- The middle phase of a three-phase, star-connected outrunner: 130 rpm/V, 21 pole pairs, 24 µWb a pole, winding factor 0.933. It carries 32 A for 30 s.
- Heights are from the stack's middle, angles from tooth 0. The teeth stand 10° apart.
- Its teeth are 2 and 3, then every third pair onward (8 and 9, 14 and 15, up to 32 and 33). Neighbours in a pair are wound in opposite senses, and so are successive pairs.
- A coated tooth is 2.74 mm wide and 6.24 high, with room for wire from radius 27.7 to 34.9. Slots open 1.2 mm at the rim.
- Lead splice: radius 30.3 to 34.3, at 16.4°, height −7.9.
- Star splice: radius 32.2 to 35.2, at −26.4°, height −8.35.
- The other phases cross below the stack at −5.8 and −7.5.
- 1,500 a year.

Speed per volt fixes the turns. Twelve coils of eight give 0.955 × √3 × 96 × 0.933 × 21 × 24 µWb = 0.0747 V s, or 128 rpm/V. Eight turns in 7.2 mm of tooth allow 0.8 mm enamelled copper, 0.85 over the enamel, in one layer.

The phase is one unbroken wire, wound by hand and then varnished, so its only joints are at its two ends. Each pair is wound outward along the first tooth and back along the second. Both ends of a pair then lie at the root, ready for the link to the next.

Links run below the stack at −6.65, between the other two phases, and bow out to radius 31 to pass their wires.

A coil that finishes at the root closes its own slot. Its last two turns would have to pass gaps of 0.82 and 0.67 mm beside a finished neighbour, so they are threaded in from the end of the stack.

The part in build123d (millimetres):

```python
"""Winding V."""

import math
from build123d import *

RUN_GAP = 0.5
FOOT_H = 3.5
RIM_H = 5.2
BASE_FLOOR = 1
RIM_TOP = FOOT_H + RIM_H
FLOOR_TOP = FOOT_H + BASE_FLOOR
RING_H = 10
RING_Z = RIM_TOP + RUN_GAP
CAP_Z = RING_Z + RING_H
SPIGOT_H = 1.5
MAGNET_H = 7
MAGNET_Z = CAP_Z - SPIGOT_H - MAGNET_H
SLOTS = 36
SHEETS, SHEET_T = 30, 0.2
STACK_H = SHEETS * SHEET_T
STACK_MID = MAGNET_Z + MAGNET_H / 2
SLOT_PITCH = 360 / SLOTS
TOOTH_W = 2.5
COAT = 0.12
WIRE_D, WIRE_BEND, WIRE_PITCH, TURNS, PHASES = 0.8, 1, 0.85, 8, "UVW"
FIRST_TURN_R = 28.4
LEG_Y = TOOTH_W / 2 + COAT + WIRE_D / 2
LEG_Z, STEP_DROP = STACK_H / 2 + COAT, 0.5  # end turns are half rounds, not drawn flat onto the tooth
LINK_R, LINK_BOW, LINK_Z = 31, 16.5, -5.8  # the links between pairs of coils lie under the stack
LEG_R = math.hypot(FIRST_TURN_R, LEG_Y)
LEG_ANGLE = math.degrees(math.atan2(LEG_Y, FIRST_TURN_R))
START_ANGLE = 2 * SLOT_PITCH - LEG_ANGLE  # where V starts, in line with its lead splice
STAR_ANGLE = -3 * SLOT_PITCH + LEG_ANGLE  # where V ends
LANES = (-1, 0, 1)  # U, V and W side by side
LEAD_PITCH = 3
LEAD_Z = 6.3
SPLICE_R = 30.3
SPLICE_L = 4
SLEEVE_T = 0.25
STAR_R = 32.2
STAR_L = 3
STAR_H = 1.6
POT_COVER = 0.3
STAR_Z = FLOOR_TOP + POT_COVER + SLEEVE_T + STAR_H / 2


def polar(r, angle, z=0):
    return Vector(r * math.cos(math.radians(angle)), r * math.sin(math.radians(angle)), z)


def pair_legs(pair):
    """Where the wire passes the stack, up and down in turn: outward along one tooth, back along the next the other way round."""
    way, radii = (-1) ** pair, [FIRST_TURN_R + turn * WIRE_PITCH for turn in range(TURNS)]
    return [Vector(r, y * LEG_Y).rotate(Axis.Z, tooth * SLOT_PITCH)
            for tooth, side, turns in ((2 * pair, way, radii), (2 * pair + 1, -way, radii[::-1])) for r in turns for y in (side, -side)]


def at_height(point, z):
    return Vector(point.X, point.Y, z)


def coil_pair(legs):
    """Two coils, from the top of their first leg to the top of their last; the step between them passes under the end turns."""
    edges, z = [], LEG_Z
    for k, (a, b) in enumerate(zip(legs, legs[1:])):
        before, z = z, LEG_Z if k % 2 == 0 else -LEG_Z - STEP_DROP * (k == 2 * TURNS - 1)
        if k:
            edges.append(Edge.make_line(at_height(a, before), at_height(a, z)))
        crown = at_height((a + b) / 2, z + math.copysign((b - a).length / 2, z))
        edges.append(Edge.make_three_point_arc(at_height(a, z), crown, at_height(b, z)))
    return edges


def link(leave, arrive, z):
    """From one pair of coils to the next of its phase, under the stack and outside the other phases' legs."""
    middle = math.degrees(math.atan2(leave.Y + arrive.Y, leave.X + arrive.X))
    bow = [polar(LINK_R, middle + side * LINK_BOW, z) for side in (-1, 1)]
    return FilletPolyline(at_height(leave, LEG_Z), at_height(leave, z), *bow, at_height(arrive, z), at_height(arrive, LEG_Z), radius=WIRE_BEND).edges()


def tail(leg, angle, beside, reach, z):
    """From a splice, which lies along the radius at that angle, up through a coil's leg."""
    end, knee = (Vector(r, beside, z - STACK_MID).rotate(Axis.Z, angle) for r in (reach, LEG_R))
    way = [end, knee] if beside else [end]
    return FilletPolyline(*way, at_height(leg, end.Z), at_height(leg, LEG_Z), radius=WIRE_BEND).edges()


def wire_path(phase):
    """One unbroken wire: from its lead's splice round six pairs of teeth to the star point."""
    pairs, lane = [pair_legs(n) for n in range(phase, SLOTS // 2, len(PHASES))], LANES[phase]
    edges = [*tail(pairs[0][0], START_ANGLE, lane * LEAD_PITCH, SPLICE_R + SPLICE_L / 2, LEAD_Z), *coil_pair(pairs[0])]
    for pair, following in zip(pairs, pairs[1:]):
        edges += [*link(pair[-1], following[0], LINK_Z - phase * WIRE_PITCH), *coil_pair(following)]
    return Wire([*edges, *tail(pairs[-1][-1], STAR_ANGLE, lane * WIRE_PITCH, STAR_R + STAR_L, STAR_Z)])


phase = 1

path = wire_path(phase)
with BuildPart() as wire:
    with BuildSketch(Plane(path @ 0, z_dir=path % 0)):
        Circle(WIRE_D / 2)
    sweep(path=path, clean=False)

result = wire.part
```
